The waist and hip drives of a running robot, 150 a year, each need a case that holds bearings, gears and motor in line. Depths from the mounting face: the front cover ends at 4.5 mm; an 80 x 13 mm output bearing starts at 3; a 70 mm ring gear ends at 38, with eight M3 threads on a 65 mm circle in its back; a 24 x 5 mm rotor bearing starts at 39; a 78 mm stator has its iron from 45 to 59 and end turns 4 mm ahead; the end shield seats at 64.5, with six 3.4 mm holes on 84 mm. The bracket in front has sixteen 4.5 mm holes and a 4.2 mm hole for the case's pressed-in 4 mm dowel on an 87 mm circle, with four M3 cover screws between them; the case slides into a 94.4 mm bore, is cooled by outdoor air, and passes 135 N m of torque and 545 N m of tilt.

All the seats must share one axis, so the case is turned from 7075, then drilled and anodised. The output bearing stands on a shoulder at 16 mm, where its 80 mm bore steps down to 70 for the ring gear. A 2.5 mm bulkhead behind the gears takes their eight countersunk screws. A 30 mm boss on its back holds the rotor bearing, and the recess round that boss leaves the end turns 0.5 mm.

The tilt loads the worst of the sixteen M4 screws with 4 × 545 / (16 × 0.087) = 1.6 kN. Their threads sit in the middle of a 7 mm wall, which needs a 94 mm collar. The tapping holes end before 18 mm, so at 19 the outside drops to 90.

Five grooves, 4 mm wide, give the air more surface. They leave 3 mm of wall over the gears and 2.5 over the stator.

CAD program (CadQuery, mm):

```python
"""Medium drive housing."""

import cadquery as cq

PITCH = {3: 0.5, 4: 0.7}  # by thread size
CLEARANCE = {3: 3.4}
SUNK_HEAD = 2.24  # ISO 10642, times the diameter
LEAD_IN = 0.5
COVER = 4.5
SEAT = 3
CARRIER_LIP, CARRIER_CHEEK, CARRIER_PLATE, GEAR_GAP = 2.5, 1.5, 2, 0.2  # behind the inner ring; behind the output planets; of the first stage; between them
BULKHEAD = 2.5
BEARING_BOSS = (30, 6)
TURNS_GAP = (0.5, 1)

OD, SMALL_OD = 94, 90
BEARING = (50, 80, 13)
MOUNT, MOUNT_TAP = (16, 87, 4), 10.5
RING_OD, RING_CIRCLE = 70, 65
OUTPUT_WIDE, FIRST_WIDE = 11, 4
STATOR, TURNS = (78, 58, 14), (4, 4.5)
REAR_CIRCLE = 84
FINS = [(21, 76), (27, 76), (33, 76), (44, 83), (50, 83)]
MEDIUM_STEP, FIN_GROOVE = 19, 4
CASE_DOWEL, DOWEL_OUT = (4, 14), 4  # clocks the case on its bracket; how far it stands out
ROTOR_BEARING = (15, 24, 5)  # 6802, C3
ROTOR_SEAT = ROTOR_BEARING[1] + 0.01
BEARING_LIP = (20.5, 1)

# The depths at which the bearing, the gears and the motor end.
gear_start = SEAT + BEARING[2]
gear_end = gear_start + CARRIER_LIP + CARRIER_CHEEK + CARRIER_PLATE + 5 * GEAR_GAP + OUTPUT_WIDE + FIRST_WIDE
end = gear_end + BULKHEAD + sum(TURNS_GAP) + sum(TURNS) + STATOR[2]


def broken(profile):
    """A turned profile (diameter, z) as (radius, z); a third number chamfers that corner."""
    corners, points = [cq.Vector(p[0] / 2, p[1]) for p in profile], []
    for k, p in enumerate(profile):
        neighbours = (corners[k - 1], corners[(k + 1) % len(profile)])
        points += [corners[k] + (n - corners[k]).normalized() * p[2] for n in neighbours] if len(p) > 2 else [corners[k]]
    return [(round(p.x, 4), round(p.y, 4)) for p in points]


def spun(profile):
    """Revolves a profile about Z."""
    return cq.Workplane("XZ").polyline(broken(profile)).close().revolve(360, (0, 0), (0, 1))


def tapped(places, d, depth):
    """A blind thread, with its core hole three pitches deeper."""
    core, floor = d - PITCH[d], -depth - 3 * PITCH[d]
    thread = spun([(0, 0), (d, 0), (d, -depth), (core, -depth), (core, floor), (0, floor - 0.18 * core)])
    return places.eachpoint(thread.val(), True)


def facing_down(z):
    return cq.Workplane(cq.Plane(origin=(0, 0, z), xDir=(1, 0, 0), normal=(0, 0, -1)))


def facing_up(z):
    return cq.Workplane("XY", origin=(0, 0, z))


wall = -gear_end - BEARING_BOSS[1]
bearing = -gear_end - BEARING_LIP[1]
stack_front = -gear_end - BULKHEAD - TURNS_GAP[0] - TURNS[0]

part = spun([
    (BEARING_LIP[0], -gear_end), (RING_OD, -gear_end),
    (RING_OD, -gear_start, 0.3), (BEARING[1], -gear_start),
    (BEARING[1], -COVER, LEAD_IN), (OD, -COVER, LEAD_IN),
    (OD, -MEDIUM_STEP, LEAD_IN), (SMALL_OD, -MEDIUM_STEP), (SMALL_OD, -end, LEAD_IN),
    (STATOR[0], -end, 0.3), (STATOR[0], stack_front),
    (STATOR[0] - 3, stack_front), (STATOR[0] - 3, wall),
    (ROTOR_SEAT, wall, 0.3), (ROTOR_SEAT, bearing), (BEARING_LIP[0], bearing),
])

# Cooling grooves
for z, root in FINS:
    part = part.cut(facing_up(-z).circle(OD / 2 + 1).circle(root / 2).extrude(-FIN_GROOVE))

# Room for the end turns, round the boss of the front rotor bearing
part = part.cut(
    facing_up(wall)
    .circle((STATOR[0] - 3.4) / 2)
    .circle(BEARING_BOSS[0] / 2)
    .extrude(BEARING_BOSS[1] - BULKHEAD)
)

# Mounting and cover screws
front = facing_up(-COVER)
part = part.cut(tapped(front.polarArray(MOUNT[1] / 2, 180 / MOUNT[0], 360, MOUNT[0]), MOUNT[2], MOUNT_TAP))
part = part.cut(tapped(front.polarArray(MOUNT[1] / 2, 45, 360, 4), 3, 6.5))

# Case dowel
part = (
    part.copyWorkplane(front)
    .pushPoints([(-MOUNT[1] / 2, 0)])
    .hole(CASE_DOWEL[0], CASE_DOWEL[1] - DOWEL_OUT - COVER + 0.5)
)

# Ring screws
part = (
    part.copyWorkplane(facing_down(-gear_end - BULKHEAD))
    .polarArray(RING_CIRCLE / 2, 22.5, 360, 8)
    .cskHole(CLEARANCE[3], SUNK_HEAD * 3 + 0.1, 90, BULKHEAD)
)

# Rear screws
rear = facing_down(-end)
part = part.cut(tapped(rear.polarArray(REAR_CIRCLE / 2, 45, 360, 4), 3, 6.5))
part = part.cut(tapped(rear.polarArray(REAR_CIRCLE / 2, 90, 360, 2), 3, 6.5))

result = part
```
